- The shaft through the front brush of a pool robot. It carries the brush core and turns it.
- Datum: the middle of the brush. At each end a plastic hub with a hexagon socket, 8.05 mm across flats, seats at 127 mm and is drawn on by an M4 screw.
- The hubs run in bushes 241 mm apart. One of them is the driven gear.
- The core is 226 mm long and made in two halves, which close on the shaft with a hexagon bed 8.15 mm across flats.
- Torque: 0.2 N m in use, 3 N m if the brush jams. 100 rpm.
- Bending: 55 N spread along the brush, when the full robot is set down nose first.
- Permanently in chlorinated water. It must slide in from the side.
- 20,000 a year.

Everything on this shaft has to turn with it, so I take hexagon bar and leave its flats as they are. No keys, pins or splines are needed, and core and hubs are driven by the same faces.

Bar of 5/16 inch, 7.94 mm across flats, fits the sockets with 0.1 mm to spare. It is also strong enough. A 3 N m jam gives about 32 MPa in torsion. The 55 N, spread over the core's 226 mm, give 55 × (241 / 4 − 226 / 8) = 1,760 N mm, at most 34 MPa, and a sag of 0.2 mm.

Grade 316 stands chlorinated water better than plainer stainless steels.

The lathe parts the bar to 254 mm, chamfers the corners so that it finds the sockets, and drills and taps M4 at both ends. The thread is 11 mm deep in a 15 mm hole. Both ends are alike, so the shaft cannot go in the wrong way round.

The part in CadQuery (millimetres):

```python
"""Brush shaft."""

import math
import cadquery as cq

SIDE = 121
HEX = 7.938
PINION_SEAT = 6
SHAFT_END = SIDE + PINION_SEAT

SHAFT_THREAD, SHAFT_DRILLED = 11, 15


def tapped_end(end):
    return (
        cq.Workplane("XZ")
        .polyline([
            (0, end - SHAFT_DRILLED - 1),
            (1.65, end - SHAFT_DRILLED),
            (1.65, end - SHAFT_THREAD),
            (2, end - SHAFT_THREAD),
            (2, end - 0.3),
            (2.3, end),
            (0, end),
        ])
        .close()
        .revolve(360, (0, 0), (0, 1))
    )


def make_brush_shaft():
    ends = cq.Workplane("XY", origin=(0, 0, -SHAFT_END))
    chamfered = ends.circle(6).extrude(2 * SHAFT_END).faces("|Z").chamfer(2.5)
    tapped = tapped_end(SHAFT_END)
    return (
        ends.polygon(6, HEX / math.cos(math.radians(30)))
        .extrude(2 * SHAFT_END)
        .intersect(chamfered)
        # the same at both ends
        .cut(tapped)
        .cut(tapped.mirror("XY"))
    )


result = make_brush_shaft()
```
